Each digit of a robot hand is closed by a 0.7 mm cord, which this part winds. Measure from the gearhead's face, along its shaft.

The shaft is 6 mm across and ends at 8.2 mm. Its 2 × 2 × 6 key runs from 1.7 to 7.7 mm, with its top 3.9 mm from the axis. The gearhead's pilot ends at 1 mm. A plate with a 12 mm hole surrounds the shaft up to 2.5 mm, then there is room 19.2 mm across up to 7.7 mm. There a 10 × 15 × 4 ball bearing begins, which supports your part's outer end. A magnet 6 mm across and 2.5 mm thick must turn with it, outer face at 11.9 mm.

The cord leaves in a plane at 5.6 mm. Peak torque is 3.8 N m and the cord may see 475 N at most. The stroke is 23.4 mm. Knots are weak, so spare this one. The cord gets changed, with the part in place. Thirty a year.

Peak torque and cord limit fix the working radius: 3.8 N m / 475 N = 8 mm. The stroke is then under half a turn.

It is turned from 7075-T6, with the keyway broached right through. At peak the key presses on its flank with 3,800 / 3.45 / (0.89 × 6) = 206 MPa, too near the yield of softer aluminium.

The groove is 2.8 mm wide and holds the stroke and two dead turns in one layer, so the radius stays constant. At a friction of 0.11 those turns leave the knot e^(−0.11 × 12.6), a quarter of the pull.

The shaft fills the middle, so the knot lies in a 2 mm pocket under the groove, opposite the key. From there the cord runs through a 0.8 mm slit beside the flange and up a ramp of 4 mm radius, without meeting an edge.

The flanges are 18 mm across, 0.6 mm clear all round. The outer end is a 10.005 mm journal, a light press in the bearing against an 11 mm shoulder. The 6.02 mm bore runs through and takes the magnet.

CAD program (build123d, mm):

```python
"""Spool. z runs along the shaft, away from the gearhead; z = 0 lies 8 mm from the gearhead's face."""

import math
from collections import namedtuple
from build123d import *

RING_PRESS, SLIP = 0.005, 0.02                    # k5 shafts and N6 seats of ball bearings; play of a pin or hub that is pushed in
CORD_D = 0.7
OUTPUT_D = 6
KEY = 2
KEYWAY = 4
SPOOL_R = 8
SPOOL_D = 18
SPOOL_HUB_D = 11
SPOOL_X = (-6.7, -5.2, -0.6, -0.3, 3.9)           # hub, flanges, shoulder, journal and its end
GROOVE_X = -4.1
SPOOL_GROOVE = 2.8
KNOT_AT, KNOT_D, CORD_SLIT, RAMP_R = 6, 2, 0.8, 4
SPOOL_BEARING = (10, 15, 4)
Bore = namedtuple("Bore", "kind d at way depth")
PITCH = {2: 0.4, 2.5: 0.45, 3: 0.5}
LEAD_IN, DOWEL_FLOOR, DRILL_POINT = 0.3, 0.6, 140
Y = Vector(0, 1, 0)
Z = Vector(0, 0, 1)
UP = (Align.CENTER, Align.CENTER, Align.MIN)
CUT = Mode.SUBTRACT


def pilot(d):
    """The drill that goes before a reamer."""
    return round(d - (0.1 if d < 3.5 else 0.2), 1)


def drill(holes):
    """Cuts holes: "plain", "flat" bottomed, a blind "tap" or a "thread" right through, "ream" right through,
    a blind reamed "dowel" hole, a bored "seat" with a flat floor, or a 90 degree "sink"."""
    for kind, d, at, way, depth in holes:
        with Locations(Plane(at, z_dir=way)):
            if kind == "sink":
                Cone(d / 2, d / 2 - depth, depth, align=UP, mode=CUT)
                continue
            Cylinder(d / 2, depth, align=UP, mode=CUT)
            if kind == "tap":
                Cylinder((d - PITCH[d]) / 2, depth + 2 * PITCH[d], align=UP, mode=CUT)
            if kind == "dowel":
                Cylinder(pilot(d) / 2, depth + DOWEL_FLOOR, align=UP, mode=CUT)
                with Locations((0, 0, depth + DOWEL_FLOOR)):
                    Cone(pilot(d) / 2, 0, pilot(d) / 2 / math.tan(math.radians(DRILL_POINT / 2)), align=UP, mode=CUT)
            if kind in ("ream", "dowel", "seat"):
                Cone(d / 2 + LEAD_IN, d / 2, LEAD_IN, align=UP, mode=CUT)


def block(xs, ys, zs, mode=Mode.ADD):
    with Locations((min(xs), min(ys), min(zs))):
        Box(abs(xs[1] - xs[0]), abs(ys[1] - ys[0]), abs(zs[1] - zs[0]), align=(Align.MIN,) * 3, mode=mode)


def outline(corners, plane=Plane.XY):
    """A sketch through corners (u, v), or (u, v, radius) where a corner is rounded."""
    with BuildSketch(plane) as sketch:
        with BuildLine():
            Polyline([c[:2] for c in corners], close=True)
        make_face()
        for corner in corners:
            if len(corner) == 3:
                fillet(sketch.vertices().sort_by_distance((*corner[:2], 0))[0], corner[2])
    return sketch.sketch


def turned(corners):
    """A piece of revolution about z through corners (radius, z)."""
    with BuildPart() as piece:
        revolve(outline(corners, Plane.XZ), Axis.Z)
    return piece.part


SPOOL_BORE, GROOVE_R, SPOOL_JOURNAL = OUTPUT_D + SLIP, SPOOL_R - CORD_D / 2, SPOOL_BEARING[0] + RING_PRESS
SPOOL = [(SPOOL_BORE / 2, SPOOL_X[0]), (SPOOL_HUB_D / 2 - LEAD_IN, SPOOL_X[0]), (SPOOL_HUB_D / 2, SPOOL_X[0] + LEAD_IN), (SPOOL_HUB_D / 2, SPOOL_X[1]), (SPOOL_D / 2, SPOOL_X[1]),
         (SPOOL_D / 2, GROOVE_X), (GROOVE_R, GROOVE_X), (GROOVE_R, GROOVE_X + SPOOL_GROOVE), (SPOOL_D / 2, GROOVE_X + SPOOL_GROOVE),
         (SPOOL_D / 2, SPOOL_X[2]), (SPOOL_HUB_D / 2, SPOOL_X[2]), (SPOOL_HUB_D / 2, SPOOL_X[3]), (SPOOL_JOURNAL / 2, SPOOL_X[3]),
         (SPOOL_JOURNAL / 2, SPOOL_X[4] - LEAD_IN), (SPOOL_JOURNAL / 2 - LEAD_IN, SPOOL_X[4]), (SPOOL_BORE / 2, SPOOL_X[4])]
SLIT_FLOOR, SLIT_X = KNOT_AT - CORD_SLIT / 2, GROOVE_X + CORD_SLIT / 2
RAMP_TOP = GROOVE_R + 0.03
RAMP_TURN = math.acos((SLIT_FLOOR - RAMP_R) / (RAMP_TOP - RAMP_R))
RAMP_START = (RAMP_TOP - RAMP_R) * math.sin(RAMP_TURN)
SPOOL_HOLES = [Bore("flat", KNOT_D, (-KNOT_AT, -SPOOL_R, SLIT_X), Y, SPOOL_R)]


def cord_slit():
    """All that lies outside the slit's floor and its ramp."""
    start, top = (-SLIT_FLOOR, RAMP_START), (-RAMP_TOP * math.cos(RAMP_TURN), RAMP_TOP * math.sin(RAMP_TURN))
    with BuildSketch(Plane.XY.offset(GROOVE_X)) as slit:
        with BuildLine():
            RadiusArc(start, top, RAMP_R)
            Polyline(top, (top[0], SPOOL_D), (-SPOOL_D, SPOOL_D), (-SPOOL_D, -SPOOL_D), (-SLIT_FLOOR, -SPOOL_D), start)
        make_face()
    return slit.sketch


slit = cord_slit()
with BuildPart() as spool:
    add(turned(SPOOL))
    block((0, KEYWAY), (-KEY / 2, KEY / 2), (-10, 10), CUT)
    extrude(slit, CORD_SLIT, dir=Z, mode=CUT)
    drill(SPOOL_HOLES)

result = spool.part
```
